At each end of a six-cell battery stack, a conductor leads the current from the last pole to a bolted cable. 200,000 are needed a year. Datum: pole centre x = 0, y from the stack's middle, z = 0 on the pole; mm.

- Pole 18 across at y 60, up to 0.5 high or low; laser circle 10.5, and its centre must be visible from above.
- Guide peg 2.5 across at y 15.5, in a gap from z −1.6 to −0.4; the plastic above it ends at y 21 with a 35° bevel.
- M6 bolt at y 85.5, 8 N m, with a cable lug above and a floating steel nut 18 × 10 below, kept from turning by its pocket.
- Side walls 30 apart from y 61 to 78, floor at z −5.4; plastic overhead at z 1.8 near y 75.
- The conductor moves 1 each way along x with the swelling cells.
- 60 A continuous; the pole takes 6 N m of twist. Condensation is possible.

The bolt decides the metal. At 8 N m it pulls about 6.7 kN, or 47 MPa over the nut's contact area; soft aluminium would flow, so I use half-hard 1050-H14. It is stamped from 1.2 mm strip and left bare, so corrosion under the lug has to be tested. The nut's pocket takes the thread's share of the 8 N m, about half. The friction under the bolt's head leaves some 4 N m for the pole, which takes 6.

The strip is 28 mm wide throughout, which leaves 1 mm to each side wall. Its 33.6 mm² carry 60 A at 1.8 A/mm². The inner end steps down to a slotted ear that slides on the peg, so the pad can follow its pole.

Between pole and bolt a U-shaped wave dips 4.8 mm, 0.6 mm above the floor. It gives when the tab and the pole stand at different heights, and spares the weld. The tab ends 6 mm beyond the bolt, with corners of 12 mm radius and a 6.6 mm hole. A 6 mm sight hole and a coined ring mark the weld field.

The part in CadQuery (millimetres):

```python
"""Terminal."""

from math import radians, tan
import cadquery as cq

POLE_Y = 60
TRAVEL = 1  # room for every bar along the stack: swelling of 0.3 a cell moves the end poles 0.75
WALL = 1.6
PEG_HOLE = 2.7
PEG_Y = 15.5
T, BEND_R, EDGE_R = 1.2, 1.2, 1
PAD_W, PAD_IN = 28, 23
RING_D, RING_W, RING_DEEP = 16.5, 0.8, 0.35  # borders the weld field; the laser's seam lies inside it, 10.5 across
SIGHT_D = 6  # goes right through
EAR_Y, EAR_ANGLE = 11.5, 35  # the ear steps down under the plastic that ends at y 21
WAVE_H = 2 * BEND_R + 2 * T  # a U of four square bends, one thickness apart
LOOP_Y = 74.5  # the wave lies under the plastic overhead
TAB_OUT, TAB_R = 91.5, 12
BOLT_Y = 85.5
BOLT_HOLE = 6.6


def at(corners):
    """Picks the edges across the strip that run through these corners of its section."""
    return lambda edge: any((edge.Center() - cq.Vector(0, y, z)).Length < 0.01 for y, z in corners)


# Middle line of the step down to the ear, and of the wave's two legs
half = tan(radians(EAR_ANGLE / 2))
knee = PAD_IN - (BEND_R + T / 2) * half
foot = knee - WALL / tan(radians(EAR_ANGLE))
left, right = LOOP_Y - BEND_R - T, LOOP_Y + BEND_R + T

# Corners of the section from ear to tab; y counts from the stack's middle, z from the face on the cell's pole
skew = T / 2 * half
top = [
    (foot - skew, T - WALL),
    (knee - skew, T),
    (left + T / 2, T),
    (left + T / 2, T - WAVE_H),
    (right - T / 2, T - WAVE_H),
    (right - T / 2, T),
]
bottom = [
    (foot + skew, -WALL),
    (knee + skew, 0),
    (left - T / 2, 0),
    (left - T / 2, -WAVE_H),
    (right + T / 2, -WAVE_H),
    (right + T / 2, 0),
]
inner = [top[0], bottom[1], bottom[2], top[3], top[4], bottom[5]]
outer = [bottom[0], top[1], top[2], bottom[3], bottom[4], top[5]]

# Pad with its ear, and the power tab, as wide as the pad, behind a wave that spares the pole's weld
outline = [(EAR_Y, -WALL), (EAR_Y, T - WALL), *top, (TAB_OUT, T), (TAB_OUT, 0), *reversed(bottom)]
terminal = (
    cq.Workplane("YZ")
    .polyline(outline)
    .close()
    .extrude(PAD_W / 2, both=True)
    .edges("|X")
    .filter(at(inner))
    .fillet(BEND_R)
    .edges("|X")
    .filter(at(outer))
    .fillet(BEND_R + T)
)

for side, radius in (("<Y", EDGE_R), (">Y", TAB_R)):
    terminal = terminal.faces(side).edges("|Z").fillet(radius)

# Coined ring round the weld field, and the sight hole onto the pole
terminal = (
    terminal.copyWorkplane(cq.Workplane("XY", origin=(0, 0, T)))
    .pushPoints([(0, POLE_Y)])
    .circle(RING_D / 2)
    .circle(RING_D / 2 - RING_W)
    .cutBlind(-RING_DEEP)
    .pushPoints([(0, POLE_Y)])
    .hole(SIGHT_D)
    .pushPoints([(0, BOLT_Y)])
    .hole(BOLT_HOLE)
)

# The ear is nipped between the plastic above and below it, and slides along its peg as the cells swell
peg_slot = (
    cq.Workplane("XY", origin=(0, PEG_Y, 0))
    .slot2D(2 * TRAVEL + PEG_HOLE, PEG_HOLE)
    .extrude(-2 * WALL)
)

result = terminal.cut(peg_slot)
```
